At each end of an air cylinder's stroke, this part enters a lip seal and shuts the main exhaust, so that trapped air slows the piston over about 20 mm. Distances run from the floor of a recess in the piston's face, on which the part stands. With the piston stopped, the seal's lip, made for 25 mm, lies 9 mm away, and the 27 mm bore around it ends at 47 mm. The rod's 13 mm stub passes through, and at one end 13 mm of rod and nut stand beyond the part. The nut clamps everything with 12.5 kN on a face 18 mm across. A polyurethane stop washer, 22 x 40 x 3 mm, must be held against the piston. We need 800 a year, two for each cylinder.

Length comes first. The bore ends at 47 mm and the rod and nut need 13, so 34 mm is the limit. I take 32 mm, leaving 2 mm clear. With the lip 9 mm from the piston's recess, the sleeve works in the seal over about 21 mm.

The outside is 25 mm for the seal, tapering to 23 mm over the last 3 mm, so the lip is spread gently and isn't caught by an edge. At the piston end, a neck 22 mm across and 3 mm long carries the stop washer, and the 25 mm shoulder traps it.

The clamp load is highest under the nut: 12,500 N / 98 mm² = 128 MPa, about half the yield of 6061-T6. Aluminium therefore serves and keeps the moving mass low. It is turned from bar and anodised, which gives the seal a harder surface to run on.

CAD program (CadQuery, mm):

```python
"""Cushion sleeve. Its neck carries a bumper, which its shoulder traps against the piston."""

import cadquery as cq

EDGE = 0.5
PISTON_BORE = 13
BUMPER_ID = 22
BUMPER_HEIGHT = 3
BUMPER_SEAT = 2
SLEEVE_D, SLEEVE_REACH, SLEEVE_NOSE_D, SLEEVE_TAPER = 25, 30, 23, 3
SLEEVE_LENGTH = SLEEVE_REACH + BUMPER_SEAT


def turned(*outline):
    """Half section of a round piece, from (diameter, z) corners."""
    return cq.Workplane("XZ").polyline([(d / 2, z) for d, z in outline]).close()


sleeve = (
    turned((0, 0), (BUMPER_ID, 0), (BUMPER_ID, BUMPER_HEIGHT), (SLEEVE_D, BUMPER_HEIGHT), (SLEEVE_D, SLEEVE_LENGTH - SLEEVE_TAPER),
           (SLEEVE_NOSE_D, SLEEVE_LENGTH), (0, SLEEVE_LENGTH))
    .revolve(360, (0, 0, 0), (0, 1, 0))
    .faces(">Z").workplane()
    .hole(PISTON_BORE)
    .edges(cq.selectors.RadiusNthSelector(0))
    .chamfer(EDGE)
)

result = sleeve
```
